Tools bolt to this last turning piece of a robot arm. Its outer face, height zero, follows ISO 9409-1-31.5-4-M5: a 40 mm boss, a 20 mm recess, four M5 on a 31.5 mm circle and a 5 mm pin. Above it a 40 x 50 x 5 lip seal runs from 7 to 12 mm, and a crossed roller bearing 30 x 55 x 10 from 13.8 mm, over a 0.5 mm shim. A 3 mm clamp disc between two 0.2 mm friction shims lies on top, then the gear's cup at 27 mm, with an 11 mm bore and six M3 screws on a 17 mm circle. It turns either way with up to 16.7 N m and carries 6 kg. Grease inside, room air outside; 200 a year.

Seal, bearing and gear all run on this piece, so I turn it from C45 and grind those three seats. Aluminium would wear under the seal's lip and at the M5 threads, which see many tool changes.

The standard's 40 mm boss simply continues upward to 13.3 mm. It is the seal's track, and its end is the shoulder for shim and bearing. The 29.98 mm journal above ends at 23.6 mm, 0.2 below the bearing's top. That is one friction shim, so the clamp disc bears on shim and bearing ring together.

Neither wheel nor turning tool can leave a sharp corner where the journal meets its shoulder. On a plain journal the 0.5 mm shim, bored 30.1 mm, has only 0.06 mm of room a side and would ride on the radius left there. So the journal's foot has a relief 2 mm wide and 0.3 mm deep, with a corner radius of 0.2 mm at most. In it the shim can slip 0.36 mm off centre, right up to the relief's floor, so I sink the relief 0.2 mm into the shoulder as well, and the radius lies below the shim. The bearing keeps 7.8 mm of full journal.

A pilot of 10.99 mm, 6 mm high, passes through the disc and enters the cup by 2.6 mm to centre it. At a plain foot the friction shim, bored 11.3 mm, would have only 0.16 mm of room a side. So the pilot has the same relief as the journal, which ends 1.4 mm short of the cup. The six M3 screws need 16.7 / 0.0085 / 0.4 = 4.9 kN between them to hold peak torque by friction of 0.4, about 0.8 kN each.

The M5 threads are 8 mm deep and the pin hole 7, well short of the M3 threads from above.

The model, in CadQuery:

```python
"""Tool flange. The origin is the wrist centre, 90 above the outer face, which so lies at z = -90."""

import math
import cadquery as cq

FLANGE = 90  # wrist centre to the tool face
FIT = 0.04  # half of it is taken off the boss and the journal, as play
SNUG = 0.01  # play of the pilot that centres the cup
SHIM, FOIL = 0.5, 0.2  # shims that set a bearing's end play; friction shims under the cups
LEAD = 0.5  # lead-in chamfer
RELIEF = (2, 0.3, 0.2)  # at the foot of journal and pilot: width, depth, and depth in the shoulder; its corner, drawn sharp, has a radius of 0.2 at most
PITCH = {3: 0.5, 4: 0.7, 5: 0.8, 6: 1, 8: 1.25, 10: 1.5, 12: 1.75}
POINT = 140  # drill point
GEAR_14_DROP, GEAR_14_BORE = 18.5, 11
GEAR_14_CUP_BOLTS = (3, 17, 6, 0)  # size, circle, count, start
J6_ROLLER_BORE, J6_ROLLER_WIDTH = 30, 10
J6_SEAT = -44.5
J6_DISC_WIDTH = 3
J6_BEARING = J6_SEAT - GEAR_14_DROP - FOIL - J6_DISC_WIDTH - J6_ROLLER_WIDTH
TOOL_BOSS, TOOL_RECESS, TOOL_BOLTS, TOOL_PIN = 40, (20, 3), (5, 31.5, 4, 45), 5  # ISO 9409-1-31.5-4-M5


def half_section(*corners):
    """Half of a turned section, through corners (diameter, z) or (diameter, z, chamfer)."""
    spots, outline = [cq.Vector(c[0] / 2, c[1]) for c in corners], []
    for k, corner in enumerate(corners):
        sides = (spots[k - 1], spots[(k + 1) % len(spots)]) if len(corner) > 2 else ()
        outline += [spots[k] + (side - spots[k]).normalized() * corner[2] for side in sides] or [spots[k]]
    return cq.Workplane("XZ").polyline([(p.x, p.y) for p in outline]).close()


def relief(diameter, foot):
    """Corners of the relief where a ground diameter meets its shoulder, from the shoulder inward and up."""
    wide, deep, sunk = RELIEF
    outer, floor = diameter + 2 * deep, diameter - 2 * deep
    return [(outer, foot), (outer, foot - sunk), (floor, foot - sunk), (floor, foot + wide), (diameter, foot + wide)]


def circle_of(bolts, face):
    size, circle, count, start = bolts
    return face.polarArray(circle / 2, start, 360, count)


def point_of(diameter):
    return diameter / 2 / math.tan(math.radians(POINT / 2))


def blind_shape(diameter, depth, drill, further):
    step = [(diameter, -depth), (drill, -depth)] if drill < diameter else []
    section = half_section((0, 0), (diameter, 0), *step, (drill, -depth - further), (0, -depth - further - point_of(drill)))
    return section.revolve(360, (0, 0, 0), (0, 1, 0)).val()


def tapped(places, size, depth):
    """Blind threads at the given places, drilled two pitches deeper."""
    hole = blind_shape(size, depth, round(size - PITCH[size], 1), 2 * PITCH[size])
    return places.eachpoint(lambda place: hole.moved(place), True)


def reamed(places, diameter, depth, further=1):
    """Blind dowel holes at the given places."""
    hole = blind_shape(diameter, depth, diameter - 0.2, further)
    return places.eachpoint(lambda place: hole.moved(place), True)


top = J6_BEARING + J6_ROLLER_WIDTH - FOIL
cup_face = cq.Workplane("XY", origin=(0, 0, top))
tool_face = cq.Workplane(cq.Plane(origin=(0, 0, -FLANGE), xDir=(1, 0, 0), normal=(0, 0, -1)))

flange = half_section(
    (0, TOOL_RECESS[1] - FLANGE),
    (TOOL_RECESS[0], TOOL_RECESS[1] - FLANGE),
    (TOOL_RECESS[0], -FLANGE, LEAD),
    (TOOL_BOSS - FIT / 2, -FLANGE, LEAD),
    (TOOL_BOSS - FIT / 2, J6_BEARING - SHIM, LEAD),
    *relief(J6_ROLLER_BORE - FIT / 2, J6_BEARING - SHIM),
    (J6_ROLLER_BORE - FIT / 2, top, LEAD),
    *relief(GEAR_14_BORE - SNUG, top),
    (GEAR_14_BORE - SNUG, top + 6, LEAD),
    (0, top + 6),
).revolve(360, (0, 0, 0), (0, 1, 0))

result = (
    flange
    .cut(tapped(circle_of(GEAR_14_CUP_BOLTS, cup_face), 3, 7))
    .cut(tapped(circle_of(TOOL_BOLTS, tool_face), 5, 8))
    .cut(reamed(tool_face.pushPoints([(TOOL_BOLTS[1] / 2, 0)]), TOOL_PIN, 7))
)
```
